In a hand-set air regulator, a stiff spring pushes on a rubber diaphragm. This part spreads the spring's load and backs the rubber. Heights are from its underside, which lies on the rubber.
- Fit over the 12 mm neck of a brass seat and bear on its 14.4 mm shoulder. The neck's thin rim is rolled over the top, out to 15 mm.
- Carry a spring 16.2 mm inside and 24.2 mm outside: 923 N with the valve shut, and 751 N with the supply off, when only the seat holds it up.
- Back the rubber against 10 bar as far as its moulded fold, which starts at 28.3 mm diameter.
- Rise about 1 mm, then stop on housing ribs at 3 mm height that reach in to 25.7 mm diameter.
- Moist, oily air, 0 to 80 °C.
- 8,000 a year.

The part joins a ring of spring load to a smaller shoulder, so it is a flat ring that must not dish. It is stamped from 2 mm DC01 sheet, since 8,000 a year pays for a compound die that cuts bore and rim together.

The worst bending comes with the supply off. The spring presses at about 10.1 mm radius and the shoulder ends at 7.2 mm, so the ring is tilted by 751·2.9/2π = 347 N·mm, and the stress at its bore is 6·347/(2²·6.05·ln(14/6.05)) = 102 MPa. At 1 mm thick it would be four times that, beyond the yield of this steel. The 2 mm also leaves the 1 mm of rise below the ribs.

The 28 mm outside diameter backs the rubber almost to its fold and overlaps each rib by 1.1 mm. The 12.1 mm hole locates on the neck. Tumbling removes burrs that would cut the rubber, and zinc plating protects the steel from moist air.

The model, in build123d:

```python
"""Diaphragm plate."""

from build123d import *

FOLD_R = 16.25
PLATE_T = 2
UP = (0, 0, 1)


def facing(at, way):
    """A plane that looks along a way; its x is the product's x, or level and toward y where the way has a share of x."""
    return Plane(at, x_dir=(-way[1] / way[0], 1, 0) if way[0] else (1, 0, 0), z_dir=way)


def turned(profile, mode=Mode.ADD, at=(0, 0, 0), way=UP):
    """Revolves a profile of (radius, height)."""
    axis = facing(at, way)
    with BuildSketch(Plane(at, x_dir=axis.x_dir, z_dir=-axis.y_dir)) as section:
        Polygon(*profile, align=None)
    return revolve(section.sketch, Axis(at, way), mode=mode)


def ring(r0, r1, z0, z1, mode=Mode.ADD):
    return turned([(r0, z0), (r1, z0), (r1, z1), (r0, z1)], mode)


outer = 2 * FOLD_R - 4.5
inner = 12.1
length = PLATE_T

with BuildPart() as tube:
    ring(inner / 2, outer / 2, 0, length)

result = tube.part
```
